Each arm of a quadcopter hinges in a fitting between two body plates, whose inner faces are 29 mm apart. Take the hinge axis as datum, midway between the plates, with x outward along the arm: both plates have holes for M2.5 screws at x = -16.5 and 5.5, y = ±15.5. The arm's end is 21.9 mm wide, reaches from x = -5.5 to 10, is flat on top 11 mm above the axis from x = 0 outward, is rounded behind that to an 11 mm radius about the axis, and turns on an M3 bolt. It folds 90° downward. An M2.5 cap screw in each of its sides, 11 mm below the axis, must hold it in both end positions and must not let go when knocked. The rotor lifts with 14 N, 237 mm from the hinge. The drone works outdoors, and 1,200 fittings are needed a year.

Thrust should close this joint, not load its lock. A bridge across the front, with its underside 11 mm above the axis, stops the arm's flat top. At its edge, 8 mm out, it takes 14 × 237 / 8 = 415 N. Spanning 22 mm with a 5 × 3.5 mm section, it sees about 112 MPa, well inside 6061-T6.

The fork is milled from solid; 1,200 a year would not repay a casting die. Its cheeks are 2.5 mm thick and 22 mm apart, which gives the arm 0.1 mm of play. A 3 mm tie joins them low at the back, out of the arm's way. Pocket corners have a 3.2 mm radius for a 6 mm cutter.

Quarter-circle slots guide the lock screws. At each end a seat 4.6 mm wide and 1.2 mm deep takes in about half the head's height, so the arm stays put until the screw is backed out about three turns. Threaded posts at the four corners meet both plates, and the cheeks are cut back between them to save weight.

The part in OpenSCAD (millimetres):

```openscad
// Arm root.

$fn = 96;
eps = 0.01;

PITCH = 0.45;  // M2.5
CLEAR = 2.7;
DRILL_POINT = 118;
PIVOT_HOLE = 3.1;
POCKET_R = 3.2;  // inside corners for a 6 mm cutter
BAY = 29;
FOLD = 90;
FORK_GAP = 22;
FORK_CHEEK = 2.5;
FORK_HALF = FORK_GAP / 2 + FORK_CHEEK;
POST_INNER = -16.5;
POST_OUTER = 5.5;
POST_Y = 15.5;
POST_R = 2.5;
ROOT_POSTS = [for (x = [POST_INNER, POST_OUTER], y = [-POST_Y, POST_Y]) [x, y]];
LUG_H = 6.5;
ROOT_TIE = 3;
ROOT_THREAD = 7.5;
LOCK_R = 11;
LOCK_SEAT_D = 4.6;
LOCK_SEAT = 1.2;
PIVOT_SPOT_D = 7;  // seats for the pivot's head and nut
PIVOT_SPOT = 0.8;
SOCKET_HALF = 11;

// Full diameter of the tap drill runs three pitches past the thread.
function drill_depth(thread) = thread + 3 * PITCH;

function point_of(diameter) = diameter / 2 / tan(DRILL_POINT / 2);

function polar(r, angle) = [r * cos(angle), r * sin(angle)];

LOCK_SEATS = [for (angle = [0, FOLD]) polar(LOCK_R, 270 - angle)];

back = POST_INNER + POST_R;
front = POST_OUTER - POST_R;

// A blind thread below z = 0, with its tap drill and the drill's point.
module tapped_hole(size, thread) {
    core = size - PITCH;
    depth = drill_depth(thread);
    rotate_extrude()
        polygon([
            [0, eps], [size / 2, eps], [size / 2, -thread], [core / 2, -thread],
            [core / 2, -depth], [0, -depth - point_of(core)]
        ]);
}

// Puts its children on a plane across y that faces away from the middle.
module side_plane(y) {
    translate([0, y, 0])
        rotate([y > 0 ? -90 : 90, 0, 0])
            children();
}

module rounded_rectangle(length, width, r) {
    offset(r = r)
        square([length - 2 * r, width - 2 * r], center = true);
}

// A round-ended slot along an arc about the origin.
module slot_arc(r, start, end, width) {
    steps = 24;
    angles = [for (i = [0:steps]) start + (end - start) * i / steps];
    polygon(concat(
        [for (a = angles) polar(r + width / 2, a)],
        [for (i = [steps:-1:0]) polar(r - width / 2, angles[i])]
    ));
    for (a = [start, end])
        translate(polar(r, a))
            circle(d = width);
}

// A flat-bottomed seat below z = 0.
module seat(d, depth) {
    translate([0, 0, -depth])
        cylinder(d = d, h = depth + eps);
}

difference() {
    translate([(POST_INNER + POST_OUTER) / 2, 0, 0])
        linear_extrude(BAY, center = true)
            rounded_rectangle(POST_OUTER - POST_INNER + 2 * POST_R, 2 * (POST_Y + POST_R), POST_R);

    // The fork's gap leaves a bridge in front, which is the arm's stop, and a tie behind
    translate([front - BAY / 2, 0, ROOT_TIE - BAY / 2])
        linear_extrude(BAY)
            rounded_rectangle(BAY, FORK_GAP, POCKET_R);
    translate([back + BAY / 2, 0, SOCKET_HALF - BAY])
        linear_extrude(BAY)
            rounded_rectangle(BAY, FORK_GAP, POCKET_R);

    // Each cheek is thinned between its post and its lugs
    for (side = [-1, 1])
        side_plane(side * FORK_HALF)
            linear_extrude(POST_Y) {
                translate([back, -BAY / 2 - eps])
                    square([front - back, BAY + 2 * eps]);
                translate([back, -BAY / 2 + LUG_H])
                    square([BAY, BAY - 2 * LUG_H]);
            }

    rotate([90, 0, 0])
        linear_extrude(2 * (FORK_HALF + eps), center = true) {
            circle(d = PIVOT_HOLE);
            slot_arc(LOCK_R, 270 - FOLD, 270, CLEAR);
        }

    for (side = [-1, 1]) {
        side_plane(side * FORK_HALF)
            seat(PIVOT_SPOT_D, PIVOT_SPOT);
        for (p = LOCK_SEATS)
            translate([p[0], 0, p[1]])
                side_plane(side * FORK_HALF)
                    seat(LOCK_SEAT_D, LOCK_SEAT);
    }

    for (turn = [0, 180], p = ROOT_POSTS)
        rotate([turn, 0, 0])
            translate([p[0], p[1], BAY / 2])
                tapped_hole(2.5, ROOT_THREAD);
}
```
